The left wing of our drone has a service bay on its underside for servos and a motor controller. Design its lid.

Coordinates are y outward from the aircraft's centre, z toward the leading edge, and x down from the chord plane. The lid's outline runs through (y, z) = (74, 279), (222, 279), (222, 345), (200, 356) and (74, 370). Its outside continues the wing, a symmetrical four-digit section: leading edge z = 384, chord 254 and thickness 25 at y = 68; 362, 225 and 22.5 at y = 256. From about y = 218 it also takes in the flank of a nacelle, up to 42 wide round y = 231 and reaching x = 13.

The wing offers a ledge all round, 3 wide, from 0.9 to 2 below the surface. It has M2.5 threads at x = 4 under (99, 357) and (89, 291), and none at the outer end, where a servo is in the way.

Suction reaches about 5 N at 25 m/s. Dealers open it often. 250 a year.

With both threads near the inner end, something else must hold the outer end down. A tongue from z = 286 to 330 reaches 2 mm under the ledge. It is 1.2 mm thick and has 0.2 mm of play below the ledge. The lid goes in tilted, outer end first, then swings shut onto its two screws.

The skin is 0.8 mm and lies over the ledge with 0.1 mm to spare. Alone it would be floppy over 148 mm, so a 1 mm rim runs round the inside down to 3.4 mm below the surface. The rim also centres the lid, with 0.3 mm to the opening.

The screw bosses are 8 mm across and stand on the wing's threads at x = 4. Tightening them therefore presses boss on boss and does not bend the skin. The heads sink into 5.4 mm wells.

The curved outside, rim and undercut tongue come out of one sintered PA12 part without tooling.

The part in build123d (millimetres):

```python
"""Left bay cover."""

import math
from bisect import bisect
from functools import cache
from build123d import *

SKIN = 0.8
DRAFT = 1  # degrees, on the flanks of the nacelle's stub from their widest place
WING = [(42, 387, 128, 25.5), (68, 384, 130, 25), (256, 362, 137, 22.5), (330, 351, 140, 20.5), (392, 340, 143, 18.5), (450, 327, 146, 16.5), (550, 303, 151, 13.5)]
TRAILING = 1.2  # thickness of trailing edges
ROOT_Y = 68
HINGE_Z, HINGE_SWEEP = 250, 6  # the elevon's axis on the centre line, and its sweep
NOSE_R = [(81, 10.2), (569, 3.9)]  # along the hinge: radius of the elevon's nose
NACELLE_X = -8
NACELLE_Y = 231
STUB = [(256, 4, -7, 3, 0.5, 0.5), (280, 13, -18, 7, 0.5, 0.5), (310, 19, -27.5, 12.5, 0.51, 0.51), (338, 21, -29, 13, 0.51, 0.51), (367, 21, -29, 13, 0.51, 0.51)]


def between(rows, at):
    """The row of a table at any place, in straight lines."""
    k = min(max(bisect([r[0] for r in rows], at) - 1, 0), len(rows) - 2)
    share = (at - rows[k][0]) / (rows[k + 1][0] - rows[k][0])
    return tuple(a + (b - a) * share for a, b in zip(rows[k], rows[k + 1]))


def faired(rows, count):
    """Rows at even steps on curves that pass through the given ones without overshoot."""
    steps = [math.hypot(b[0] - a[0], max(abs(v - u) for u, v in zip(a[1:4], b[1:4]))) for a, b in zip(rows, rows[1:])]
    rates = [[(v - u) / h for u, v in zip(a, b)] for a, b, h in zip(rows, rows[1:], steps)]
    slopes = [rates[0], *([2 * p * q / (p + q) if p * q > 0 else 0 for p, q in zip(a, b)] for a, b in zip(rates, rates[1:])), rates[-1]]
    out = []
    for i in range(count):
        s, k = i * sum(steps) / (count - 1), 0
        while k < len(steps) - 1 and s > steps[k]:
            s, k = s - steps[k], k + 1
        t, h = s / steps[k], steps[k]
        out.append(tuple((1 + 2 * t) * (1 - t) ** 2 * a + t * (1 - t) ** 2 * h * p + t * t * (3 - 2 * t) * b + t * t * (t - 1) * h * q
                         for a, b, p, q in zip(rows[k], rows[k + 1], slopes[k], slopes[k + 1])))
    return out


def taper(depth, angle=DRAFT):
    return abs(depth) * math.tan(math.radians(angle))


def oval(z, half, back, belly, full_back, full_belly, y=0):
    """A level section of four fair quarters: of the fuselage, or off the centre line of a nacelle's stub."""
    middle = max(NACELLE_X + 2, back + 0.42 * (belly - back)) if y else 0
    quarters = []
    for x, full, side, way in ((belly, full_belly, -1, 1), (belly, full_belly, 1, -1), (back, full_back, 1, 1), (back, full_back, -1, -1)):
        flank, corner, crown = Vector(middle, y + side * half, z), Vector(x, y + side * (half - taper(x - middle)), z), Vector(x, y, z)
        poles = [flank + (corner - flank) * full * f for f in (0, 0.6, 1)] + [crown + (corner - crown) * full * f for f in (1, 0.6, 0)]
        quarters.append(Edge.make_bezier(*poles[::way]))
    return Wire(quarters)


def lofted(rows, count, inset=0, y=0):
    """A body along z through rows; with an inset, the room inside it."""
    rows = faired(rows, count)
    near = [(rows[max(k - 1, 0)], rows[min(k + 1, count - 1)]) for k in range(count)]
    wall = lambda a, b, i: inset * math.hypot(1, (b[i] - a[i]) / (b[0] - a[0]))
    rows = [(r[0], r[1] - wall(a, b, 1), r[2] + wall(a, b, 2), r[3] - wall(a, b, 3), *r[4:]) for r, (a, b) in zip(rows, near)]
    return Solid.make_loft([oval(*r, y=y) for r in rows if min(r[1], (r[3] - r[2]) / 2) > 2.5])


@cache
def stub(inset=0):
    """The grey stub of the nacelle on the left wing."""
    return lofted(STUB, 12, inset, NACELLE_Y)


def half_thickness(z, lead, trail, thick):
    """A symmetric four-digit aerofoil with a blunt trailing edge."""
    c = min(max((lead - z) / (lead - trail), 0), 1)
    return 5 * thick * (0.2969 * c ** 0.5 - 0.126 * c - 0.3516 * c ** 2 + 0.2843 * c ** 3 - 0.1036 * c ** 4) + c * TRAILING / 2


def profile(lead, trail, thick, inset=0, end=None):
    """Points (x, z) round an aerofoil; with an inset, round its room, which ends at z = end."""
    start, end = lead - 2.2 * inset, trail if end is None else end
    places = [start - (start - end) * (1 - math.cos(k * math.pi / 22)) for k in range(1, 12)]
    wall = lambda z: inset * math.hypot(1, half_thickness(z - 0.5, lead, trail, thick) - half_thickness(z + 0.5, lead, trail, thick))
    side = [(max(half_thickness(z, lead, trail, thick) - wall(z), 0.3), z) for z in places]
    return [*side[::-1], (0, start), *((-x, z) for x, z in side)]


def spline_loop(points):
    return Wire([Edge.make_spline(points, parameters=list(range(len(points)))), Edge.make_line(points[-1], points[0])])


def aerofoil(y, *sizes):
    return spline_loop([Vector(x, y, z) for x, z in profile(*sizes)])


def hinge_z(y):
    return HINGE_Z - y * math.tan(math.radians(HINGE_SWEEP))


@cache
def wing(inset=0):
    """The left wing from inside the root to where the tip rakes back; its room ends ahead of the elevon's cove."""
    rows = faired([between(WING, ROOT_Y - 6), *WING[2:]], 14)
    return Solid.make_loft([aerofoil(*r, inset, hinge_z(r[0]) + between(NOSE_R, r[0])[1] + 1.8 if inset else None) for r in rows])


def block(x, y, z):
    """A box between two bounds on each axis."""
    return Solid.make_box(x[1] - x[0], y[1] - y[0], z[1] - z[0], Plane((x[0], y[0], z[0])))


def rod(start, way, d, length):
    return Solid.make_cylinder(d / 2, length, Plane(start, z_dir=way))


def slab(outline, x0, x1):
    """An outline of (y, z) corners, from x0 to x1."""
    return Solid.extrude(Face(Wire.make_polygon([(x0, y, z) for y, z in outline])), (x1 - x0, 0, 0))


def site(at, way, x_dir=None):
    """A place whose z points the given way."""
    return Plane(at, x_dir=x_dir, z_dir=way).location


def pegs(places, d, z0, z1):
    """A boss or a hole at each place, from z0 to z1 along its axis."""
    return [place * rod((0, 0, z0), (0, 0, 1), d, z1 - z0) for place in places]


def join(*shapes):
    add(list(shapes), clean=False)


def cut(*shapes):
    add(list(shapes), mode=Mode.SUBTRACT, clean=False)


def keep(shape):
    add(shape, mode=Mode.INTERSECT, clean=False)


BELLY_WAY = (1, 0, 0)
PLAY = 0.3
RIB = 1.0
COVER_X, COVER_Y, COVER_TONGUE_Z = 4, (74, 222), (286, 330)
LEDGE = 3
COVER_RIM_DEPTH = (2.2, 3.4)
COVER = [(COVER_Y[0], 279), (COVER_Y[1], 279), (COVER_Y[1], 345), (200, 356), (COVER_Y[0], 370)]
COVER_SCREWS = [site(at, BELLY_WAY) for at in ((8, 99, 357), (10, 89, 291))]
CLEAR = {2: 2.4, 2.5: 2.9, 3: 3.4}  # ISO 273, medium
HEAD_ROOM = 5.4


def screw_holes(places, d=2.5, depth=8):
    """Clearance holes with room for the heads."""
    return [*pegs(places, CLEAR[d], -depth, 0.5), *pegs(places, HEAD_ROOM, 0, 60)]


def grown(outline, by, x0, x1):
    with BuildPart() as prism:
        with BuildSketch(Plane.YZ.offset(x0)):
            Polygon(*outline, align=None)
            offset(amount=by)
        extrude(amount=x1 - x0, dir=BELLY_WAY)
    return prism.part


@cache
def make_left_bay_cover():
    """It stands on two screw bosses, just clear of a ledge all round. A rim stiffens it and fits the opening, and a long tongue holds its outer end down."""
    rim = LEDGE + PLAY
    with BuildPart() as room:  # walls, ribs and bosses
        join(wing(SKIN))
        cut(*pegs(COVER_SCREWS, 8, -10, 10))
        cut(grown(COVER, -rim, 0, 30) - grown(COVER, -rim - RIB, -1, 31) - wing(COVER_RIM_DEPTH[1]))
        cut((block((0, 30), (COVER_Y[1] - rim - RIB / 2, COVER_Y[1] - 1), COVER_TONGUE_Z) & wing(COVER_RIM_DEPTH[0])) - wing(COVER_RIM_DEPTH[1]))
    with BuildPart() as cover:
        join(wing(), stub())
        keep(slab(COVER, COVER_X, 30))
        cut(room.part)
        cut(*screw_holes(COVER_SCREWS))
    return cover.part


result = make_left_bay_cover()
```
